- Two of these posts hold a switchgear plate upright inside a sheet-steel cabinet; 600 are needed a year.
- Heights are from the cabinet floor's upper face. The roof's underside is at 700 mm. Floor and roof are thin sheet, and the post must spread its hold on them.
- The plate's edge is a flat lip 32 mm wide, which lies against the post's front. It hangs on two M6 studs, 15 mm from the lip's outer edge, at heights 208 and 468.
- Beside the lip, one post also takes an M6 earth stud, which needs a flat place about 20 mm wide.
- Load on each post: half of about 10 kg, and a push of 50 N towards the rear when someone tightens terminals.
- Indoors, dry, behind a gasketed door.

A post 700 mm tall must stay still while a screwdriver pushes on the switchgear. A flat strip of 80 x 2.28 mm wouldn't: 50 x 700³ / (48 x 210,000 x 79) = 22 mm of bend. A flange of 30 mm folded along one edge raises the stiffness more than a hundredfold, so the post is an angle.

The flange points to the rear. The 80 mm face in front is therefore flat, with room for the plate's 32 mm lip and for an earth stud beside it.

At top and bottom a tab of 30 x 75 mm is folded the same way. It lies flat on floor or roof and spreads the weld over the thin sheet. The long flange stops 4.6 mm short of each end, clear of the tabs' bends.

All three folds come from one laser-cut blank of S235. The studs are welded to the face, so it needs no holes, and the post is coated with the cabinet.

CAD program (FreeCAD, mm):

```python
"""Upright. z = 0 is at mid-height, 350 mm above the cabinet floor; the front face lies on x = 0, and the flanges point to -x, the rear."""

import math

import FreeCAD as App
import Part
from FreeCAD import Vector

ROOF_T = 0.91
SHEET = 2.28
TAB_T = 4.76
TABLE_Z = 800
TOP_T = 12
FRAME_H = 80
FRAME_TOP = TABLE_Z - TOP_T
FRAME_Z = FRAME_TOP - FRAME_H
FOOT_T = TAB_T
ROOF_Z = FRAME_Z - ROOF_T
UPRIGHT_W, UPRIGHT_FLANGE, UPRIGHT_H = 80, 30, ROOF_Z - FOOT_T - SHEET


def rounded(points, radius):
    """The edges along points, with each square corner rounded."""
    ways = [(b - a).normalize() for a, b in zip(points, points[1:])]
    edges = []
    start = points[0]
    for corner, a, b in zip(points[1:], ways, ways[1:]):
        centre = corner + (b - a) * radius
        middle = centre + (a - b) * (radius / math.sqrt(2))
        before, after = corner - a * radius, corner + b * radius
        edges.append(Part.LineSegment(start, before).toShape())
        edges.append(Part.Arc(before, middle, after).toShape())
        start = after
    edges.append(Part.LineSegment(start, points[-1]).toShape())
    return edges


def folded(path, t):
    """The section of a sheet that lies left of path, bent square to the left with an inside radius of one thickness."""
    points = [Vector(*p) for p in path]
    ways = [(b - a).normalize() for a, b in zip(points, points[1:])]
    lefts = [Vector(-w.y, w.x, 0) for w in ways]
    others = [p + (a + b) * (t / (1 + a.dot(b))) for p, a, b in zip(points, lefts[:1] + lefts, lefts + lefts[-1:])]
    edges = rounded(points, 2 * t)
    edges.append(Part.LineSegment(points[-1], others[-1]).toShape())
    edges += rounded(others[::-1], t)
    edges.append(Part.LineSegment(others[0], points[0]).toShape())
    return Part.Face(Part.Wire(edges))


bend = 2 * SHEET

# web and side flange
side = folded([(0, -UPRIGHT_W / 2), (0, UPRIGHT_W / 2), (-UPRIGHT_FLANGE, UPRIGHT_W / 2)], SHEET)
side = side.translated(Vector(0, 0, bend - UPRIGHT_H / 2)).extrude(Vector(0, 0, UPRIGHT_H - 2 * bend))

# web and end flanges
ends = folded([(-UPRIGHT_FLANGE, -UPRIGHT_H / 2), (0, -UPRIGHT_H / 2), (0, UPRIGHT_H / 2), (-UPRIGHT_FLANGE, UPRIGHT_H / 2)], SHEET)
ends = ends.rotated(Vector(0, 0, 0), Vector(1, 0, 0), 90).translated(Vector(0, -UPRIGHT_W / 2, 0))
ends = ends.extrude(Vector(0, UPRIGHT_W - bend, 0))

result = side.fuse(ends).removeSplitter()
Part.show(result)
```
